We need the seal between a robot arm's cast base and its flat rear panel, a 2 mm steel sheet. Coolant spray hits this face, and the joint must hold IP65.

The base has a milled recess for the seal: 122 mm wide, 116 mm high, corner radius 11 mm, 1 mm deep. Inside it is the cable opening, 110 × 104 mm with 5 mm corners, on the same centre. Six M4 screws pull the panel down until it touches the base's face. From the recess's centre they stand at -60, 0 and 60 mm across, and 61.5 mm above and below. The panel comes off for service, and the seal should go back in by hand. 1,500 a year.

The panel lands metal to metal, so the recess's depth sets the squeeze and the screws cannot crush the seal. I use closed-cell foam 1.5 mm thick. In a 1 mm recess it is squeezed by a third, which lets it follow a plain milled floor and a thin panel.

The shape is a closed ring. Its outside is 0.2 mm smaller all round than the recess, 121.6 × 115.6 mm, so that it drops in without buckling. Its inside follows the opening exactly, which uses all of the land: the ring is 5.8 mm wide.

All six screws stand outside the recess, so the ring needs no holes and no screw is a leak path. A flat outline in sheet foam suits a steel-rule die, which cuts inside and outside in one stroke.

CAD program (build123d, mm):

```python
"""Panel gasket. y points up, and the origin lies 69.5 mm straight below the recess's centre; z = 0 is the face on the recess's floor."""

import math
from build123d import *

RECESS_FREE = 1.5


def polar(radius, angle, centre=(0, 0)):
    return centre[0] + radius * math.cos(math.radians(angle)), centre[1] + radius * math.sin(math.radians(angle))


def level(z):
    return Plane.XY.offset(z)


def oblong(u0, u1, v0, v1, r):
    """The corner circles of a rounded rectangle."""
    return [(u0 + r, v0 + r, r), (u1 - r, v0 + r, r), (u1 - r, v1 - r, r), (u0 + r, v1 - r, r)]


def outline(circles, grow=0.0):
    """The face that a taut band takes round circles (u, v, r), anticlockwise. A negative r is a hollow."""
    if len(circles) == 1:
        u, v, r = circles[0]
        return Face(Wire.make_circle(r + grow, Plane((u, v, 0))))
    rings = [(u, v, r + grow) for u, v, r in circles]
    normals = [math.degrees(math.atan2(b[1] - a[1], b[0] - a[0]) - math.acos((a[2] - b[2]) / math.dist(a[:2], b[:2])))
               for a, b in zip(rings, rings[1:] + rings[:1])]
    edges = []
    for k, (ring, then) in enumerate(zip(rings, rings[1:] + rings[:1])):
        turn = (normals[k] - normals[k - 1]) % 360 - (360 if ring[2] < 0 else 0)
        arc = [polar(ring[2], normals[k - 1] + turn * share, ring) for share in (0, 0.5, 1)]
        edges += [Edge.make_three_point_arc(*arc), Edge.make_line(arc[2], polar(then[2], normals[k], then))]
    return Face(Wire(edges))


def prism(plane, circles, start, end, grow=0.0, mode=Mode.ADD):
    """Extrudes an outline from plane(start) to plane(end)."""
    return extrude(plane(start) * outline(circles, grow), abs(end - start), dir=plane(end).origin - plane(start).origin, mode=mode)


PANEL_SEAL, PANEL_SEAL_WIDE = oblong(-61, 61, 11.5, 127.5, 11), 6
circles = PANEL_SEAL
wide = PANEL_SEAL_WIDE

with BuildPart() as sheet:
    prism(level, circles, 0, RECESS_FREE, -0.2)
    prism(level, circles, 0, RECESS_FREE, -wide, mode=Mode.SUBTRACT)

result = sheet.part
```
